Fitters must see at a glance which pole of a battery cell is positive, and the sliding seal round that pole should be shielded from dirt and spills. Heights are from the lid's top. A round curb on the lid is 34.5 mm across and 8 mm high. Through it comes the pole: 29 mm across up to 10 mm, 24 mm up to 14 mm, then a brass head of 18 mm whose face, at 25 mm, takes a cable lug. The head has a groove 17.2 mm across, from 18.4 to 20.8 mm. The pole may start 2 mm low and, over the years, end up to 12 mm high; the piece goes with it. It is pushed on by hand from above, before the cable is fitted, and meets acid mist. 20,000 a year are wanted.

A shell of red PP, injection moulded, is mark and cover in one. It follows the pole in three steps, 40.5, 30 and 22.5 mm across, with 2 mm walls and 3 degrees of draft, so it leaves the mould easily.

At the top a lip of 17.4 mm bore snaps into the brass head's groove. It stretches about 3.5% over the 18 mm head, and a cone below the lip starts it. The shell ends at 20.5 mm, 4.5 mm below the cable lug.

The skirt hangs to 2 mm above the lid, so it can still snap home on a pole that stands 2 mm low. It then overlaps the curb by 6 mm on a new cell, and its ceiling clears the curb even on a low pole.

The price of riding with the pole comes late in life: after 12 mm of rise the skirt is 6 mm above the curb, which must then stop spills alone.

The part in OpenSCAD (millimetres):

```openscad
// Red collar. A stepped shell that covers the seal, with a lip that snaps into the insert; origin on the lid.

$fn = 96;
eps = 0.01;

LEAD_IN = 20;  // degrees from the axis, of the cone that starts the lip over the brass head
POLE_PLAY = 2;  // a pole may stand so much high or low in the lid
INSERT_D = 18;
COLLAR_STEPS = [[40.5, 13.5], [30, 17.5], [22.5, 20.5]];  // diameter, height over the lid
COLLAR_WALL = 2;
COLLAR_DRAFT = 3;
COLLAR_R = 1;
COLLAR_BORE = 17.4;
COLLAR_LIFT = POLE_PLAY;  // clear of the lid, so that it also snaps on a low pole

feet = [COLLAR_LIFT, for (step = COLLAR_STEPS) step[1]];
collar_top = feet[len(feet) - 1];

function lean(height, angle) = height * tan(angle);

// The stepped flank from the foot up, moved inward and down by wall.
function flank(wall = 0) = [
    for (i = [0 : len(COLLAR_STEPS) - 1])
        let (r = COLLAR_STEPS[i][0] / 2 - wall, foot = feet[i], top = COLLAR_STEPS[i][1])
            each [[r, foot - wall], [r - lean(top - foot, COLLAR_DRAFT), top - wall]]
];

module rounded(r) {
    offset(r = -r) offset(delta = r)  // inner corners
        offset(r = r) offset(delta = -r)  // outer corners
            children();
}

// The outside runs on below the foot, so that the foot's edge stays sharp.
module outside() {
    run_on = 2 * COLLAR_R;
    difference() {
        rounded(COLLAR_R)
            polygon([
                [0, COLLAR_LIFT - run_on],
                [COLLAR_STEPS[0][0] / 2 + lean(run_on, COLLAR_DRAFT), COLLAR_LIFT - run_on],
                each flank(),
                [0, collar_top]
            ]);
        translate([-eps, COLLAR_LIFT - run_on - eps])
            square([COLLAR_STEPS[0][0], run_on + eps]);
    }
}

// The hollow, with the lip's lead-in and the bore above it.
module inside() {
    lip = collar_top - COLLAR_WALL;
    polygon([
        [-eps, COLLAR_LIFT - COLLAR_WALL - eps],
        [COLLAR_STEPS[0][0] / 2 - COLLAR_WALL, COLLAR_LIFT - COLLAR_WALL - eps],
        each flank(COLLAR_WALL),
        [INSERT_D / 2, lip],
        [COLLAR_BORE / 2, lip + (INSERT_D - COLLAR_BORE) / 2 / tan(LEAD_IN)],
        [COLLAR_BORE / 2, collar_top + eps],
        [-eps, collar_top + eps]
    ]);
}

module collar() {
    rotate_extrude()
        difference() {
            outside();
            inside();
        }
}

collar();
```
